Battery cells stand in pairs in an aircraft, and a conductor joins the two at each end. Measure from the point midway between the cells.
- Cells: type 21700, axes 24.5 mm apart. The terminal is a 9 mm button or the flat bottom of the can, both steel. The can's rim round the button is minus: an insulating ring, 21.5 mm outside, 11 mm inside and 0.5 mm thick, is stuck on it before the conductor goes on, and lies flush with the button. Welding is possible from one side only.
- Current from the pair: 12.5 A in hover, 84 A in short peaks. It leaves by a 4.5 mm lead, soldered on in the middle.
- On most of them a fuse, 2.4 mm thick, is soldered beside the lead, 3.6 mm off the centre line.
- An insulating cap covers it all. Inside, it is 43.5 mm long, 12.5 mm wide between the cells and 5 mm deep, lead included.
- Heat must not build up in hover.
- 2,000 a year, at low cost.

The depth decides the thickness: 5 mm less the 4.5 mm lead leaves 0.5 mm. I use 0.3 mm steel sheet that is sold nickel-plated. It solders and spot-welds well and costs less than pure nickel, though it conducts less.

A width of 12 mm fills the cap's waist and takes lead and fuse side by side. Each half carries half the current over about 12 mm. With 0.13 Ω mm²/m and 3.6 mm² that is 0.43 mΩ, so each half makes 0.02 W in hover and 0.8 W at 42 A, for seconds only.

The strip is 36.5 mm long, 6 mm past each cell's axis, with 3 mm corners. Over each terminal is a slit of 8 × 1.5 mm. With one electrode on each side of it, most of the welding current goes down through the cell's lid, and less is lost across the strip. Laser cutting makes the slits without a die.

CAD program (OpenSCAD, mm):

```openscad
// Arm link.

$fn = 96;

arm_cell_pitch = 24.5;
link_t = 0.3;
link_w = 12;
link_over = 6;
link_r = 3;
link_slit_l = 8;
link_slit_w = 1.5;
pitch = arm_cell_pitch;
eps = 0.01;

module rounded_rectangle(l, w, r) {
    offset(r = r)
        square([l - 2 * r, w - 2 * r], center = true);
}

module slot(l, w) {
    hull()
        for (x = [-1, 1])
            translate([x * (l - w) / 2, 0])
                circle(d = w);
}

// A slit over each terminal sends the welding current through the cell's lid
difference() {
    linear_extrude(height = link_t)
        rounded_rectangle(pitch + 2 * link_over, link_w, link_r);

    for (x = [-pitch / 2, pitch / 2])
        translate([x, 0, -eps])
            linear_extrude(height = link_t + 2 * eps)
                slot(link_slit_l, link_slit_w);
}
```
